- Holds the pitch servo under a drone's fan gearbox; four per craft, 144 a year.
- Datum: the gearbox's centre; x outboard along the arm, y sideways, z up.
- Fixing: two M4 screws at y = ±18.5, z = -18.5, through a 48 mm square flange whose inboard face is at x = -38. The flange ends at z = -24.
- Inboard of the flange, the arm's clamp lug is 16 mm wide and reaches down to z = -24. The servo's 4.5 mm lead starts there, loops through to the outboard side and comes back to the top of the servo's case at x = -52.
- Servo: case 48 × 21 mm, centred at y = 10, z = -92. Its tabs bear at x = -31.1, with M3 screws at y = 10 ± 28.5, z = -92 ± 5.
- Load: 460 N up or down in work, and up to 1380 N when the servo stalls against a pitch stop (4.51 N m on a 3.27 mm arm), acting at x = 0.
- Rain and vibration.

The servo's seat and the flange's face lie 6.9 mm apart, and the load acts well outboard of both. So the plate is thick and stepped.

It is milled from 7075-T6 to 12.9 mm, which spans from x = -44 to the servo's tabs. Above z = -24.5 it steps to two ears 13 mm thick, which lie flat on the flange and leave 0.5 mm below its edge. The ears reach inboard to x = -51, and so does the plate below them, down to z = -34. In rain this alloy corrodes sooner than 6061, so the plate gets a clear conversion coat.

The ears are the weak section, most of all through their screw holes. 460 N on a 44.5 mm lever makes 20.5 N m. Less the holes, two ears of 7 × 13 mm have 394 mm³, so they see 52 MPa. The load reverses, and the edges of the holes see twice that, about 105 MPa, where 7075-T6 endures about 160 and 6061-T6 only about 97. A stall makes 61 N m and 156 MPa, where 7075-T6 yields at about 500.

Ears 6 mm thick would have only 84 mm³. They would see 225 MPa in work, more than either alloy endures, and about 670 MPa in a stall, beyond the yield strength of both.

The two screws are M4 × 25, which reach 7 mm into the gearbox, and of class 12.9, since the ears pry at them.

Between the ears the plate is open, 26 mm wide and widening to 34. That clears the clamp lug by 5 mm a side and lets the servo's lead through. The servo drops into a window with 0.3 mm of room all round, and four M3 threads, 7 mm deep, take its screws.

The part in CadQuery (millimetres):

```python
"""Servo plate, of 7075-T6. Hangs from the flange's two lower screws, M4 x 25 of class 12.9.

Drawn flat: x, y and z here are the brief's y, z and x, and z = 0 is the ears' inboard face, at the brief's x = -51.
"""

from math import cos, radians, sqrt
import cadquery as cq

CORNERS = [(1, 1), (-1, 1), (-1, -1), (1, -1)]
PITCH = {3: 0.5, 4: 0.7, 5: 0.8, 6: 1.0, 8: 1.25}
CLEAR = {3: 3.4, 4: 4.5, 5: 5.5}
EDGE = 0.5
BOX_HALF = 24
BOX_FACE = 33
BOLT_SQUARE = 18.5
FLANGE_T = 5
PIN_Z = -66
SERVO, SERVO_NOSE, SERVO_OFFSET, SERVO_SWING = (48, 21, 46), 12, 2, 62  # the stops lie 24 degrees or more before dead centre
CRANK = 8
HORN_Z = (5.5, 9.5)
CRANK_ROD_L = 26
CRANK_ROD_T = 4
PIVOT_PLAY = 0.2
SERVO_X = -(CRANK_ROD_T + PIVOT_PLAY) / 2 - HORN_Z[1]  # the servo's top, along the brief's x; its crank rod pulls at x = 0
SERVO_EAR_T, SERVO_TAB, SERVO_SCREW = 13, (8, 2.5, 17), (28.5, 5)  # the tabs' length, thickness and depth
SERVO_BACK = (7, -34)  # the inboard face is cut back this far, below this height; the servo's lead needs the room
SERVO_Z = PIN_Z - sqrt(CRANK_ROD_L ** 2 - (CRANK * cos(radians(SERVO_SWING)) - SERVO_OFFSET) ** 2)


def tapped(d, depth):
    """Cutter for a tapped hole, down from z = 0, with the drill's deeper, pointed end."""
    drill = d - PITCH[d]
    drill_depth = depth + 2 * PITCH[d]
    return (
        cq.Workplane("XZ")
        .polyline([
            (0, 0),
            (d / 2, 0),
            (d / 2, -depth),
            (drill / 2, -depth),
            (drill / 2, -drill_depth),
            (0, -drill_depth - 0.3 * drill),
        ])
        .close()
        .revolve(360, (0, 0), (0, 1))
    )


def slab(x0, x1, y0, y1, z0, z1):
    return (
        cq.Workplane("XY")
        .box(abs(x1 - x0), abs(y1 - y0), abs(z1 - z0))
        .translate(((x0 + x1) / 2, (y0 + y1) / 2, (z0 + z1) / 2))
    )


def rounded(corners):
    """An outline through (x, y, rounding) corners."""
    points = [c[:2] for c in corners]
    sketch = cq.Sketch().polygon(points + points[:1])
    for x, y, radius in corners:
        sketch = sketch.vertices(cq.selectors.NearestToPointSelector((x, y, 0))).fillet(radius).reset()
    return sketch


SERVO_Y = SERVO[0] / 2 - SERVO_NOSE - SERVO_OFFSET  # the middle of its case
SERVO_FACE = -BOX_FACE - FLANGE_T - SERVO_EAR_T
SERVO_PLATE_T, SERVO_STEP = SERVO_X - SERVO_TAB[2] - SERVO_TAB[1] - SERVO_FACE, -BOX_HALF - EDGE
SERVO_TAPS = [(SERVO_Y + a * SERVO_SCREW[0], SERVO_Z + b * SERVO_SCREW[1]) for a, b in CORNERS]
SERVO_EARS = [(s * BOLT_SQUARE, -BOLT_SQUARE) for s in (1, -1)]


def servo_window():
    return (
        cq.Workplane("XY")
        .center(SERVO_Y, SERVO_Z)
        .rect(SERVO[0] + 0.6, SERVO[1] + 0.6)
        .extrude(SERVO_PLATE_T)
        .edges("|Z")
        .fillet(2)
    )


def servo_plate_outline():
    ear, edge, right = -BOLT_SQUARE + 6, BOLT_SQUARE + 6, SERVO_Y + SERVO_SCREW[0] + 5
    low, high = SERVO_Z - SERVO[1] / 2 - 4, SERVO_Z + SERVO[1] / 2 + 6
    fork = [(13, ear, 2), (13, SERVO_STEP, 4), (17, SERVO_STEP - 8, 8), (17, high, 5)]
    return rounded([(-edge, low, 4), (right, low, 4), (right, high - 4, 4), (edge, high + 12, 8), (edge, ear, 4), *fork, *[(-x, y, r) for x, y, r in fork[::-1]], (-edge, ear, 4)])


plate = (
    cq.Workplane("XY")
    .placeSketch(servo_plate_outline())
    .extrude(SERVO_PLATE_T)
    .cut(servo_window())
    .cut(slab(-BOX_FACE, BOX_FACE, SERVO_STEP, 0, SERVO_EAR_T, SERVO_PLATE_T))
    .cut(slab(-SERVO[0], SERVO[0], 2 * SERVO_Z, SERVO_BACK[1], 0, SERVO_BACK[0]))
    .copyWorkplane(cq.Workplane("XY", origin=(0, 0, SERVO_EAR_T)))
    .pushPoints(SERVO_EARS)
    .hole(CLEAR[4])
)
tap = tapped(3, 7)
for x, y in SERVO_TAPS:
    plate = plate.cut(tap.translate((x, y, SERVO_PLATE_T)))

result = plate
```
